- Front bearing of a robotic finger's sideways swing. It is fixed to the finger's fork and turns on a steel pin.
- Datum: the pivot axis, on the inner face of the fork's front prong.
- Pin: 3 mm h8, fixed in the palm, ending 0.5 mm short of the prong.
- Palm side: a flat plastic cap 3.3 mm from the prong. The hub rests on it and needs about 0.2 mm of play.
- Fork: 15 mm wide with a round end. Its shoulder is 7.8 mm above the axis. Two M2 × 5 screws pass through the 2.5 mm prong, 5.4 mm to each side.
- Load: 9 N radial and 2 N axial, 15° each way at 16°/s. No lubrication is wanted beside the bare plastic.
- Make 80 a year.

Slow swings on a dry steel pin suit acetal, which needs no grease. Pressure is low: 9 N / (3 × 2.6 mm) = 1.2 MPa over the length that the pin reaches. A round disc is quickest to turn from bar.

- It is 15 mm across, like the fork's end, and clears the shoulder by 0.3 mm.
- It is 3.1 mm thick, which leaves 0.2 mm of play to the cap.
- The bore is reamed to 3.05 mm for a free fit on the pin.
- Two M2 threads go right through. The screws enter by 2.5 mm, so their ends stay 0.6 mm below the rubbing face. With the threads in the hub, no nuts are needed in the narrow gap.
- One rim has a 0.3 mm chamfer.

The part in CadQuery (millimetres):

```python
"""Pivot hub.

z = 0 is the face that rubs on the cap; z runs toward the prong, whose inner face, the datum, is at z = 3.1.
"""

import cadquery as cq

LEAD = 0.3  # chamfer of the rim at the prong
DOWEL_SLIP = 3.05
YOKE_HALF = 7.5
FORK_FRONT = -14
CAP_Y = -10.7
YOKE_FLOAT = 0.2
YOKE_SCREWS = [-5.4, 5.4]
PIVOT_HUB_W = CAP_Y - YOKE_FLOAT - FORK_FRONT


def pivot_holes(body):
    """The bore on the spread pin, and two M2 for the yoke's screws."""
    return (
        body.faces(">Z")
        .workplane(origin=(0, 0, 0))
        .hole(DOWEL_SLIP)
        .pushPoints([(0, y) for y in YOKE_SCREWS])
        .hole(2)
    )


hub = cq.Workplane("XY").circle(YOKE_HALF).extrude(PIVOT_HUB_W).faces(">Z").edges().chamfer(LEAD)

result = pivot_holes(hub)
```
